This column hangs a gear pump in a grease tank and leads its grease, at up to 4.0 MPa, to three valves. From the middle of its foot, z up, it meets a 40 mm register in the lid at z = 111 with four M4 screws on a 16 mm radius at 45, 135, 225 and 315°, and 41 mm pump plates below with M4 screws on a 15 mm radius at 55, 175, 235 and 355°, 3 mm dowels at 93 and 273°, and a pressure port at (-9.5, 9.5). On its axis a 5.95 mm shaft runs in a 14 x 6 mm seal and a 10 mm flanged bush, and meets a 14 mm coupling at z = 72 to 100; the motor's 22 mm pilot reaches into the column's top, down to z = 106; an M8 x 1 relief valve and M10 x 1 air valve face left, an M10 x 1 delivery fitting over a 5 mm check ball faces right at z = 53, the full level is z = 83.5, and 8,000 are built a year.

Thick sections must hold pressure here, and gravity die casting in A356 traps less gas in them than pressure die casting. All joint faces carry 1.2 mm of stock.

One 7 mm riser, drilled 54 mm up from the foot, feeds all three ports. The thinnest wall under pressure is 2.2 mm, between the relief port and a pump screw's thread: 4 x 8 / (2 x 2.2) = 7.3 MPa on average, and 4 x (6.2² + 4²) / (6.2² - 4²) = 9.7 MPa at the bore.

A 24 mm cored chamber clears the coupling, and the motor's pilot by 0.8 mm all round. Around it, the M4 threads keep about 2 mm of metal on either side, which sets the 40 mm spigot; its play in the lid is 0.06 mm. Seal and bush seats lie on one axis, each with a 0.5 mm lead-in.

A 5 mm side hole at z = 92 starts 6 mm above the full level. Grease that rises in the chamber runs back to the tank there, before it can reach the motor.

CAD program (OpenSCAD, mm):

```openscad
// Column.

$fn = 96;
eps = 0.01;

function polar(radius, angle) = [radius * cos(angle), radius * sin(angle)];

M4 = [4, 0.7];
M8_FINE = [8, 1];
M10_FINE = [10, 1];
GALLERY_Y = 16.5;
COLUMN_STOCK = 1.2;
AXIS_Y = 7;
PUMP_D = 41;
COLUMN_H = 111;
SPIGOT_D = 40;
SPIGOT_H = 3;
SPIGOT_PLAY = 0.06;
CHAMBER_D = 24;
CHAMBER_Z = 68;
COLUMN_SCREWS = [for (a = [45, 135, 225, 315]) polar(16, a)];
RISER = [AXIS_Y - GALLERY_Y, GALLERY_Y - AXIS_Y];
RISER_D = 7;
RISER_L = 54;
SEAT_D = 3.5;
PORT_BOSS_D = 17;
LEFT_FACE = -22;
RIGHT_FACE = 23;
RELIEF_Z = 11;
AIR_Z = 37;
CHECK_Z = 53;
CHECK_BORE = 6.5;
CHECK_DEPTH = 17;
DRAIN_D = 5;
DRAIN_L = 11;
DRAIN_Z = 92;
CHECK_PASSAGE = RIGHT_FACE - RISER[0] - RISER_D / 4;
SEAL_D = 14;
SEAL_DEPTH = 7;
LEAD_IN = 0.5;
UPPER_BUSH = [6, 10, 10];
IDLER_ANGLE = 205;
PUMP_SCREWS = [for (a = [30, 150, 210, 330]) polar(15, IDLER_ANGLE + a)];
DOWELS = [for (a = [68, 248]) polar(15, IDLER_ANGLE + a)];
DOWEL_D = 3;
DOWEL_DEPTH = 8;
POINT = 1 / tan(70);
// each port: position of its face, and the rotation that turns z outwards
RELIEF_PORT = [[LEFT_FACE, RISER[1], RELIEF_Z], [0, -90, 0]];
AIR_PORT = [[LEFT_FACE, RISER[1], AIR_Z], [0, -90, 0]];
CHECK_PORT = [[RIGHT_FACE, RISER[1], CHECK_Z], [0, 90, 0]];
PORT_L = 9;
RELIEF_PORT_L = 10;
TAP_L = 10.5;

// Diameter and depth of the hole that is drilled for a thread.
function core_of(thread, length) =
    [round((thread[0] - thread[1]) * 10) / 10, length + 2 * thread[1]];

module at_port(port) {
    translate(port[0]) rotate(port[1]) children();
}

module from_below(points) {
    for (p = points)
        translate([p[0], p[1], 0]) rotate([180, 0, 0]) children();
}

// A drilled hole, down from z = 0.
module drilled(d, depth) {
    rotate_extrude()
        polygon([[0, eps], [d / 2, eps], [d / 2, -depth], [0, -depth - POINT * d / 2]]);
}

// A threaded hole, down from z = 0.
module tapped(thread, length) {
    core = core_of(thread, length);
    d = core[0];
    depth = core[1];
    rotate_extrude()
        polygon([
            [0, eps], [thread[0] / 2, eps], [thread[0] / 2, -length],
            [d / 2, -length], [d / 2, -depth], [0, -depth - POINT * d / 2]
        ]);
}

// A drafted boss, from inside the column out to the port's face at z = 0.
module port_boss(face, draft = 2) {
    translate([0, 0, COLUMN_STOCK - face])
        cylinder(
            h = face - COLUMN_STOCK,
            r1 = PORT_BOSS_D / 2 + face * tan(draft),
            r2 = PORT_BOSS_D / 2 + COLUMN_STOCK * tan(draft)
        );
}

module chamber_core(draft = 1.5, fillet = 2, steps = 24) {
    top = COLUMN_H + COLUMN_STOCK;
    floor_r = CHAMBER_D / 2 - (top - CHAMBER_Z) * tan(draft);
    arc_x = floor_r - fillet * tan((90 - draft) / 2);
    rotate_extrude()
        polygon(concat(
            [[0, CHAMBER_Z]],
            [for (i = [0 : steps])
                let (a = -90 + (90 - draft) * i / steps)
                [arc_x + fillet * cos(a), CHAMBER_Z + fillet + fillet * sin(a)]],
            [[CHAMBER_D / 2, top], [0, top]]
        ));
}

// The seats of the seal and the bush, each with a lead-in.
module shaft_bore() {
    seal = SEAL_D / 2;
    bush = UPPER_BUSH[1] / 2;
    rotate_extrude()
        polygon([
            [0, -eps], [seal + LEAD_IN, -eps], [seal + LEAD_IN, 0],
            [seal, LEAD_IN * sqrt(3)], [seal, SEAL_DEPTH],
            [bush, SEAL_DEPTH], [bush, CHAMBER_Z - LEAD_IN],
            [bush + LEAD_IN, CHAMBER_Z], [bush + LEAD_IN, CHAMBER_Z + eps],
            [0, CHAMBER_Z + eps]
        ]);
}

module column_body() {
    cylinder(d = PUMP_D, h = COLUMN_H - SPIGOT_H);
    cylinder(d = SPIGOT_D - SPIGOT_PLAY, h = COLUMN_H);
    at_port(RELIEF_PORT) port_boss(-LEFT_FACE);
    at_port(AIR_PORT) port_boss(-LEFT_FACE);
    at_port(CHECK_PORT) port_boss(RIGHT_FACE);
}

module column() {
    difference() {
        column_body();
        chamber_core();
        for (p = COLUMN_SCREWS)
            translate([p[0], p[1], COLUMN_H]) tapped(M4, TAP_L);
        from_below(PUMP_SCREWS) tapped(M4, TAP_L);
        shaft_bore();
        from_below(DOWELS) drilled(DOWEL_D, DOWEL_DEPTH);
        // the riser turns a flat, not a corner, to the end of the air port's thread
        from_below([RISER]) rotate([0, 0, 180 / $fn]) drilled(RISER_D, RISER_L);
        at_port(RELIEF_PORT) tapped(M8_FINE, RELIEF_PORT_L);
        at_port(AIR_PORT) tapped(M10_FINE, PORT_L);
        at_port(CHECK_PORT) {
            tapped(M10_FINE, PORT_L);
            drilled(CHECK_BORE, CHECK_DEPTH);
            drilled(SEAT_D, CHECK_PASSAGE);
        }
        // an overflow between the full level and the motor
        translate([PUMP_D / 2, 0, DRAIN_Z]) rotate([0, 90, 0])
            drilled(DRAIN_D, DRAIN_L);
    }
}

column();
```
